At each end of a thin steel sealing strip we need something that keeps it taut: about 6 N, following 1 mm of movement either way. It must let go of the strip from outside, with the covers on.

Use two datums, the end cap's inner face and the covers' outer face. The strip lies on the covers' face. Its eye is 1.2 mm lengthwise and 4.5 high, and its end edge stands 4.3 mm from the cap. The cap has an M4 thread 28 mm inside the covers' face, level with the eye. The way from there to the strip leads through a slot 18 mm high. A bumper spring begins 34.75 mm inside the face.

Yearly quantity 1600. It works dry, indoors.

A leaf spring does the pulling and holding in one piece. I cut it from 0.4 mm hard 301 strip, 14 mm wide so that it passes the slot with 2 mm to spare on each side, and bend it at 2 mm radius, five thicknesses.

A flat foot takes one M4 screw and ends 33.5 mm in, short of the bumper spring. From the foot the strip rises at 45° to about 7 mm off the cap, then runs out to the eye. Under load this arm leans 10° back toward the cap, so the pull draws the strip onto the hook, not off it. The 4 mm tooth stands 1 mm proud of the covers, where a fingertip or a tool can lift the strip off.

With 24 mm from screw head to tooth, 6 N gives about 390 MPa, and 1 mm more travel, at 2.5 N/mm, about 550. It is drawn free, as it is to be bent. Bent to the shape it has under load, it would not pull at all, so the free tooth sits 2.4 mm closer to the cap, 2.1 mm off it instead of 4.5, and the free arm leans 18°. Hooking the strip on draws the tooth out by those 2.4 mm and turns the arm back by about 8°.

CAD program (CadQuery, mm):

```python
"""Seal hook. A leaf spring whose tooth pulls the strip taut with 6 N; the strip unhooks from outside."""

import math
import cadquery as cq

CLEAR = {3: 3.4, 4: 4.5, 5: 5.5, 8: 9, 12: 13.5}  # ISO 273 medium
HOOK_T = 0.4
HOOK_W = 14
HOOK_R = 2
HOOK_SCREW = 28
HOOK_KNEE = 15
HOOK_OUT = 2.1  # free; the strip draws the tooth out to 4.5
HOOK_RAKE = 18  # free; about 10 under load
TOOTH = (2, 4)
SIDES = (-1, 1)


def hook_line():
    """The free hook's middle: x from the covers' face outward, z from the cap's inner face."""
    t, rake, tip = HOOK_T / 2, math.tan(math.radians(HOOK_RAKE)), TOOTH[0] / 2
    knee = HOOK_OUT + HOOK_KNEE * rake
    return [(-HOOK_SCREW - 5.5, t), (t - knee - HOOK_KNEE, t), (-HOOK_KNEE, knee), (tip, HOOK_OUT - tip * rake)]


def bent(corners, width, t, r):
    """A strip of sheet whose middle runs through the corners in the XZ plane, centred on it."""
    angles = [math.atan2(z1 - z0, x1 - x0) for (x0, z0), (x1, z1) in zip(corners, corners[1:])]
    upper, lower, bends = [], [], []
    for (x, z), a, b in zip(corners, angles[:1] + angles, angles + angles[-1:]):
        miter, middle = t / 2 / math.cos((b - a) / 2), (a + b) / 2
        dx, dz = -miter * math.sin(middle), miter * math.cos(middle)
        upper.append((x + dx, z + dz))
        lower.append((x - dx, z - dz))
        # the inside of each bend has radius r, the outside r + t
        bends.append((r, r + t) if b > a else (r + t, r))

    strip = cq.Workplane("XZ").polyline(upper + lower[::-1]).close().extrude(width / 2, both=True)
    for points, radii in list(zip(zip(upper, lower), bends))[1:-1]:
        for (x, z), radius in zip(points, radii):
            strip = strip.edges(cq.selectors.NearestToPointSelector((x, 0, z))).fillet(radius)
    return strip


beside_tooth = (
    cq.Workplane("XY", origin=(TOOTH[0] / 2, 0, HOOK_OUT))
    .pushPoints([(0, s * (HOOK_W + TOOTH[1]) / 2) for s in SIDES])
    .box(2 * TOOTH[0], HOOK_W, HOOK_OUT)
)

hook = (
    bent(hook_line(), HOOK_W, HOOK_T, HOOK_R)
    .cut(beside_tooth)
    .copyWorkplane(cq.Workplane("XY", origin=(-HOOK_SCREW, 0, HOOK_T)))
    .hole(CLEAR[4])
)

result = hook
```
